This is the hood over a robot's outer arm, 500 a year. It keeps hands off belts and live plugs, and is what the customer sees. x runs from the elbow axis, heights from the arm plate's rim.
- Arm plate: round ends R62 and R53, 400 mm apart; a lip 6 high stands 3.3 mm inside that edge.
- Roll motor, 40 mm square, at x = 158, top at 193. Lift motor, 60 mm square, at x = 282, top at 171.
- Connector plate, top at 197, x from -46 to 122, 100 wide; M4 threads at x = -14 and 112, y = ±41. Its fittings, from x = -22 to 101 and 27 to each side, must stay reachable.
- Two pillars, M4, at x = 329, y = ±41.5, tops at 171.
- At x = 400 a 46 mm collar sinks in from above, into a tube of 50 bore and 52 outside, top at 209.
- It must lift straight off, and not feed a fire.

A hood this deep, with a turret and a curved roof, is one moulding or many sheet parts. At 500 a year I choose the mould, in flame-retardant ABS with 3 mm walls. Everything draws straight up, with 0.55° of draft on the sides.

The roof is 200 mm high, which clears the roll motor by 4 mm inside and lands on the connector plate. It runs flat to x = 180, then falls in two arcs toward the nose, over the shorter lift motor. A 132 x 62 mm window leaves the fittings free.

At the nose a tapering turret rises to 228 mm round the tube. Its mouth is 49 mm, drafted to 48.8 at the top: the collar passes with 1.4 mm all round, and the tube's edge stays hidden behind the rim. Four screws hold the rear on the plate. Two more sit at the bottom of moulded wells that reach down to the pillars. The skirt fits over the arm's lip with 0.3 mm of play, so the hood finds its own place.

CAD program (build123d, mm):

```python
"""Cover."""

import math
from build123d import *

def polar(r, angle):
    return (r * math.cos(math.radians(angle)), r * math.sin(math.radians(angle)))


def corners(dx, dy, x=0, y=0):
    return [(x - dx, y - dy), (x + dx, y - dy), (x + dx, y + dy), (x - dx, y + dy)]


OUTER_REACH = 400
CLEAR = {3: 3.4, 4: 4.5, 5: 5.5, 6: 6.6, 10: 11}
ARM_Z, ARM_T, ARM_R1, ARM_R2 = 261, 41, 62, 53
DECK = 33
DECK_Z, SEAM_Z = ARM_Z + DECK, ARM_Z + ARM_T
TAIL_GAP = 1.5
COVER_H, COVER_FLAT, COVER_EDGE = 200, 180, 4.5
ROOF_R, ROOF_ANGLE, NOSE_R, NOSE_ANGLE = 740, 12.5, 158, 70
COVER_WALL = 3
COVER_DRAFT = 0.55
TURRET_H, TURRET_D, TURRET_TAPER, TURRET_BLEND = 228, 57, 4.4, 5
TURRET_MOUTH = 49  # passes the upper collar
WINDOW, WINDOW_X = (132, 62), 38
COVER_SCREWS = corners(63, 41, 49)
SCREW_WELL_D, SCREW_WELL_WALL = 9, 2  # two in the front of the roof, over the pillars
RAIL_Y = 41.5
RAIL_HIGH = 59
PILLAR_X = 329
PILLAR_L = 120
PILLARS, PILLAR_TOP = [(PILLAR_X, -RAIL_Y), (PILLAR_X, RAIL_Y)], DECK_Z + RAIL_HIGH + PILLAR_L
UP = (Align.CENTER, Align.CENTER, Align.MIN)


def level(z):
    return Plane.XY.offset(z)


def tapered(r1, r2, length, z=0, x=0, pad=0):
    """Two round ends joined by their tangents; pad is the width of a flat behind the rear end."""
    side = math.degrees(math.acos((r1 - r2) / length))
    (ax, ay), (bx, by) = polar(r1, side), polar(r2, side)
    with BuildSketch(Plane(origin=(x, 0, z))) as plan:
        with BuildLine():
            Line((ax, -ay), (length + bx, -by))
            ThreePointArc((length + bx, -by), (length + r2, 0), (length + bx, by))
            Line((length + bx, by), (ax, ay))
            if pad:
                rear = -r1 - TAIL_GAP
                px, py = polar(r1, math.degrees(math.atan2(pad / 2, rear) - math.acos(r1 / math.hypot(pad / 2, rear))))
                RadiusArc((ax, ay), (px, py), -r1)
                Polyline((px, py), (rear, pad / 2), (rear, -pad / 2), (px, -py))
                RadiusArc((px, -py), (ax, -ay), -r1)
            else:
                ThreePointArc((ax, ay), (-r1, 0), (ax, -ay))
        make_face()
    return plan.sketch


def arm_outline(inset=0, z=0):
    return tapered(ARM_R1 - inset, ARM_R2 - inset, OUTER_REACH, z)


def cover_form(wall=0):
    """The cover's outer body, or with a wall, the room inside it."""
    root = 60
    with BuildPart() as form:
        extrude(arm_outline(wall), TURRET_H, taper=COVER_DRAFT)
        with BuildSketch(Plane.XZ):
            with BuildLine():
                flat = Line((-2 * ARM_R1, COVER_H - wall), (COVER_FLAT, COVER_H - wall))
                roof = JernArc(flat @ 1, flat % 1, ROOF_R - wall, -ROOF_ANGLE)
                nose = JernArc(roof @ 1, roof % 1, NOSE_R - wall, -NOSE_ANGLE)
                Polyline(nose @ 1, ((nose @ 1).X, -1), (-2 * ARM_R1, -1), flat @ 0)
            make_face()
        extrude(amount=2 * ARM_R1, both=True, mode=Mode.INTERSECT)
        fillet([e for e in form.edges() if e.bounding_box().min.Z > root], COVER_EDGE - wall)
        with Locations((OUTER_REACH, 0, root)):
            slope = math.tan(math.radians(TURRET_TAPER))
            Cone(TURRET_D / 2 - wall + (TURRET_H - root) * slope, TURRET_D / 2 - wall + wall * slope, TURRET_H - wall - root, align=UP)
        fillet(form.edges(Select.NEW), TURRET_BLEND + wall)
        fillet(form.edges().sort_by(Axis.Z)[-1], 1 if wall else 2)
        with BuildSketch(level(PILLAR_TOP - SEAM_Z + COVER_WALL - wall)):
            with Locations(*PILLARS):
                Circle(SCREW_WELL_D / 2 + (SCREW_WELL_WALL if wall else 0))
        extrude(amount=SEAM_Z + COVER_H - PILLAR_TOP, taper=-1, mode=Mode.SUBTRACT)
        fillet([e for e in form.edges(Select.LAST) if e.geom_type != GeomType.LINE and e.length < 5 * SCREW_WELL_D], 0.6)
    return form.part


def cover_openings():
    """The window over the connector plate, the screw holes and the turret's mouth."""
    with BuildPart() as openings:
        with BuildSketch(level(COVER_H - COVER_WALL)):
            with Locations((WINDOW_X, 0)):
                RectangleRounded(*WINDOW, 10)
            with Locations(*COVER_SCREWS):
                Circle(CLEAR[4] / 2 + 0.2)
        extrude(amount=COVER_WALL, taper=2)
        with BuildSketch(level(PILLAR_TOP - SEAM_Z)):
            with Locations(*PILLARS):
                Circle(CLEAR[4] / 2 + 0.2)
        extrude(amount=COVER_WALL, taper=2)
        with BuildSketch(level(TURRET_H - COVER_WALL)):
            with Locations((OUTER_REACH, 0)):
                Circle(TURRET_MOUTH / 2)
        extrude(amount=COVER_WALL, taper=2)
    return openings.part


outside, room, openings = cover_form(), cover_form(COVER_WALL), cover_openings()
with BuildPart() as cover:
    add(outside)
    add(room, mode=Mode.SUBTRACT)
    add(openings, mode=Mode.SUBTRACT)

result = cover.part
```
